Seal the joint between cylinder and crankcase on a 3.3 cc two-stroke. All positions are from the cylinder's axis.

- Cylinder: flat foot 29.6 mm across, with an 18.2 mm skirt passing down through the joint.
- Crankcase: flat deck 29.2 mm across. A transfer passage opens through it on one side, 12 mm wide and reaching 12.35 mm from the axis. This part must close its top.
- Two 4-40 screws (2.84 mm) pass through, 12.4 mm from the axis on opposite sides, square to the passage.
- Cast and turned faces, lightly oiled; methanol fuel with castor oil; warm crankcase gas.
- The fitted thickness raises the cylinder's ports, so it must repeat from engine to engine within 0.1 mm.
- It is fitted over the piston before the cylinder.
- Quantity: 20,000 a year.

The faces are flat but not lapped, and the gas is only warm, so a soft sheet seals best: oil-proof gasket card, cut on a steel-rule die.

It is 0.5 mm thick. The screws squeeze it by about 15%, or 0.08 mm. What moves the ports from engine to engine is the spread in card and squeeze together. If the squeeze varies from 10 to 20%, card of 0.5 ± 0.05 mm ends up between 0.36 and 0.495 mm, a spread of 0.135 mm, which is too much. Card of 0.5 ± 0.025 mm ends up between 0.38 and 0.473 mm, a spread of 0.093 mm, which is within the limit. So order it to ± 0.025 mm, or gauge the sheets and cut only those that keep to it.

The centre hole is 18.4 mm, 0.1 mm clear of the skirt all round, and the outside matches the 29.6 mm foot. There is no opening over the transfer passage. The sheet runs across it and leaves a sealing band about 2.2 mm wide beyond its outer edge. The screw holes are 3.1 mm. Outside them only 0.85 mm of card remains, the narrowest place when handling it.

The part in CadQuery (millimetres):

```python
"""Base gasket."""

import cadquery as cq

CLEAR_4 = 3.1
GASKET_T = 0.5
SKIRT_SEAT_D = 18.25
HEAD_SCREW_R = 12.4
FOOT_D = 29.6
SKIRT_D = SKIRT_SEAT_D - 0.05
BASE_GASKET_HOLE = SKIRT_D + 0.2
LONG_SCREWS = [(HEAD_SCREW_R, 0), (-HEAD_SCREW_R, 0)]
outer_d = FOOT_D
inner_d = BASE_GASKET_HOLE
thick = GASKET_T
screws = LONG_SCREWS

result = (
    cq.Workplane("XY")
    .circle(outer_d / 2)
    .circle(inner_d / 2)
    .pushPoints(screws)
    .circle(CLEAR_4 / 2)
    .extrude(thick)
)
```
